A signal cable leaves a motor through a small plastic hood screwed on a flat metal pad. Seal the hood and the cable against water jets, IP65. Datum: middle of the pad, z outward.

- Hood: 18 × 18 mm, corner radius 2.5 mm, walls 1.5 mm. It stops 0.8 mm above the pad on two 4 mm round feet at x, y = (6, 6) and (−6, −6), with a screw through each.
- Cable: 6 mm, parallel to y, axis at x = −3, z = 5.3. It leaves through the hood's wall at y = 9.
- The opening for it there is 2.5 mm deep along y: an arch of 4.0 mm radius round the cable's axis, widening to 8.6 mm at the pad.
- The wires enter the motor through a 7.9 mm hole at (1.5, −3), which must stay free.
- The cable's pull is taken elsewhere.
- Oil mist possible. 40,000 a year.

Two leaks have to be closed, under the hood and round the cable, and they meet at the front wall. A flat gasket and a separate grommet would leave a joint just there, so both are moulded as one piece. NBR stands the oil mist.

The flat part is 1 mm thick and is squeezed to 0.8 mm when the hood's feet reach the pad. The screws cannot over-squeeze it. It follows the hood's 1.5 mm wall and widens round the feet, which pass through 4.2 mm holes. Between each hole and the inside there is 1.5 mm of rubber, and the wires' hole stays open.

The bush is 2.5 mm long, as deep as the wall's opening, with a 6 mm bore for the cable. Its wall is 1.2 mm and the hood's arch leaves 1.0 mm, so closing the hood presses it on the jacket by a sixth. Its sides spread 3° toward the pad, so the hood slides down over it.

The model, in CadQuery:

```python
"""Encoder seal."""

from math import copysign, radians, tan
import cadquery as cq

CORE_DRAFT = 3
GASKET_T = 1
OUTLET_WALL = 1.5
OUTLET_R = 2.5
OUTLET_POCKET_D = 4.8
OUTLET_FOOT_D = 4
CABLE_H = 5.3
BUSH_WALL = 1.2
BUSH_L = 2.5
SIGNAL = dict(size=(18, 18), cable_d=6, cable_y=3, screws=[(-6, 6), (6, -6)])


def slope(angle):
    return tan(radians(angle))


def on_pad(point):
    return -point[0], point[1]


def rounded_plate(width, height, radius):
    return cq.Workplane("XY").rect(width, height).extrude(GASKET_T).edges("|Z").fillet(radius)


def outlet_room(outlet):
    room = rounded_plate(*(size - 2 * OUTLET_WALL for size in outlet["size"]), OUTLET_R - 1)
    # Room round the outlet's screws, open to its sides.
    diameter = OUTLET_POCKET_D + 2 * (OUTLET_WALL - 0.3)
    notch = rounded_plate(2 * diameter, 2 * diameter, diameter / 2)
    for x, y in map(on_pad, outlet["screws"]):
        room = room.cut(notch.translate((x + copysign(diameter / 2, x), y + copysign(diameter / 2, y), 0)))
    return room


def cable_notch(outlet, radius):
    """A notch round the cable that opens toward the pad, drawn on the outlet's front wall."""
    foot = radius + CABLE_H * slope(CORE_DRAFT)
    return (
        cq.Workplane("XZ", origin=(-outlet["cable_y"], outlet["size"][1] / 2, 0))
        .moveTo(-foot, 0)
        .lineTo(foot, 0)
        .lineTo(radius, CABLE_H)
        .threePointArc((0, CABLE_H + radius), (-radius, CABLE_H))
        .close()
    )


outlet = SIGNAL

gasket = (
    rounded_plate(*outlet["size"], OUTLET_R)
    .cut(outlet_room(outlet))
    .cut(
        cq.Workplane("XY")
        .pushPoints([on_pad(point) for point in outlet["screws"]])
        .circle(OUTLET_FOOT_D / 2 + 0.1)
        .extrude(GASKET_T)
    )
)

bush = cable_notch(outlet, outlet["cable_d"] / 2 + BUSH_WALL).extrude(BUSH_L)
cable = (
    cq.Workplane("XZ", origin=(-outlet["cable_y"], outlet["size"][1] / 2, CABLE_H))
    .circle(outlet["cable_d"] / 2)
    .extrude(BUSH_L)
)

result = gasket.union(bush).cut(cable)
```
